On a prosthetic knee's left side a flat spiral spring helps the shin to straighten. Its inner end must be held to the thigh side; that is this part's job. Datum is the knee axis: x forward, z up, y outward from the knee's middle.

- Thigh housing: flat face at y 32, M3 threads at (x −1, z 37.5) and (17, 36).
- Spring: 1.3 mm strip, from y 24 to 34, coils out to R21.6. Its inner leg runs straight across the axis, 39.5° up from forward. Torque reaches 2.3 Nm at full bend.
- The shin's ring turns beside it, outer face at y 31.5.
- A moulded cover encloses it, inner face at y 38. Inside, its top wall slopes in from z 42.9 at y 34.1 to z 37.4 at y 36.4. Its three pegs need 5 mm rubber bushes, 2.5 mm long, at (−10.5, −3), (10.5, −3) and (9, 28).

It gets splashed and submerged. 1,000 a year.

The spring fills the space out to y 34, but the mounting face is at y 32, so a flat plate would cut through the coils. I crank the arm. A 2.5 mm plate on the housing is cleared inside R23, and a second 2.5 mm layer from y 34.5 to 37 passes over the spring. They overlap from R23 to R26.3, where they are one piece. This leaves 0.5 mm to the strip and to the turning ring, and 1 mm to the cover's flat face. The housing plate's top edge, at z 41.5, is tighter: its outer corner comes within 0.16 mm of the cover's sloping wall, and a moulding may vary by more. That corner must get a 0.4 mm chamfer before the arm is made, which opens the gap to 0.31 mm.

From the outer layer a 10 mm arbor reaches in to y 24.5. A 1.5 mm slot across it at 39.5° takes the spring's leg, which slides in from the open end.

Two countersunk M3 screws hold the arm. They stand 18 mm apart, so 2.3 Nm puts only 127 N on each. The 2.5 mm layers also match the bushes' length, so three plain 5 mm holes seat them.

It is milled from both sides in 7075-T6 and left bare; how it stands sea water is to be tested.

The model, in CadQuery:

```python
"""Spring arm."""

import math
import cadquery as cq

CLEAR = {2: 2.2, 2.5: 2.9, 3: 3.4, 4: 4.5, 5: 5.5, 6: 6.6}
SINK = {3: 6.72, 4: 8.96, 5: 11.2, 6: 13.44}  # ISO 10642 heads
WING_Y = 32
ARM_SCREWS = [(-1, 37.5), (17, 36)]
ARM_T, ARM_HUB_R, ARM_TOP = 2.5, 14.5, [(-5.5, 41.5, 4), (20, 41.5, 4), (23, 34, 4)]
STRIP_W = 10
STRIP_Y = 24
SPIRAL_RADII, HOOK_R = [round(9 + 0.85 * k, 2) for k in range(15)], 3.5
ARBOR_D = 10
ARBOR_Y = 24.5
STRIP_SLOT = 1.5
CRANK_Y, CRANK_IN_R, CRANK_OUT_R, CRANK_TOP = WING_Y + ARM_T, 23, 26.3, [(19.5, 31.5, 1), (-0.5, 31.5, 1)]  # the left arm is cranked out over the spring
COVER_Y = 40
COVER_PEGS = [(-10.5, -3), (10.5, -3), (9, 28)]
BUSH_D = 5


def polar(r, angle):
    return r * math.cos(math.radians(angle)), r * math.sin(math.radians(angle))


def at_y(y):
    """The side view's plane (x, z) at y."""
    return cq.Workplane("XZ", origin=(0, y, 0))


def teardrop(r, corners, y0, y1):
    """A plate from y0 to y1: a circle about the knee axis, drawn out to corners that are listed from the front to the rear."""
    first, last = corners[0], corners[-1]
    front = polar(r, math.degrees(math.atan2(first[1], first[0]) - math.acos(r / math.hypot(*first[:2]))))
    rear = polar(r, math.degrees(math.atan2(last[1], last[0]) + math.acos(r / math.hypot(*last[:2]))))
    plate = (
        at_y(y0)
        .polyline([front, *[c[:2] for c in corners], rear])
        .threePointArc((0, -r), front)
        .close()
        .extrude(y0 - y1)
    )
    for x, z, radius in corners:
        plate = plate.edges(cq.selectors.NearestToPointSelector((x, (y0 + y1) / 2, z))).fillet(radius)
    return plate


outer = WING_Y + ARM_T
arm = (
    teardrop(ARM_HUB_R, ARM_TOP[::-1], WING_Y, outer)
    .copyWorkplane(cq.Workplane("ZX", origin=(0, outer, 0)))
    .pushPoints([(z, x) for x, z in ARM_SCREWS])
    .cskHole(CLEAR[3], SINK[3], 90)
    .cut(at_y(WING_Y).circle(CRANK_IN_R).extrude(-ARM_T))
)

crank = teardrop(ARM_HUB_R, CRANK_TOP, CRANK_Y, CRANK_Y + ARM_T).intersect(
    at_y(CRANK_Y).circle(CRANK_OUT_R).extrude(-ARM_T)
)
arbor = at_y(ARBOR_Y).circle(ARBOR_D / 2).extrude(ARBOR_Y - CRANK_Y)

# The slot lies along the spring's leg across the axis
heading = math.degrees(math.asin(HOOK_R / (SPIRAL_RADII[0] - HOOK_R)))
slot = (
    at_y(ARBOR_Y)
    .rect(ARBOR_D + 2, STRIP_SLOT)
    .extrude(ARBOR_Y - (STRIP_Y + STRIP_W))
    .rotate((0, 0, 0), (0, -1, 0), heading)
)
pegs = at_y(0).pushPoints(COVER_PEGS).circle(BUSH_D / 2).extrude(-COVER_Y)

result = arm.union(crank).union(arbor).cut(slot).cut(pegs)
```
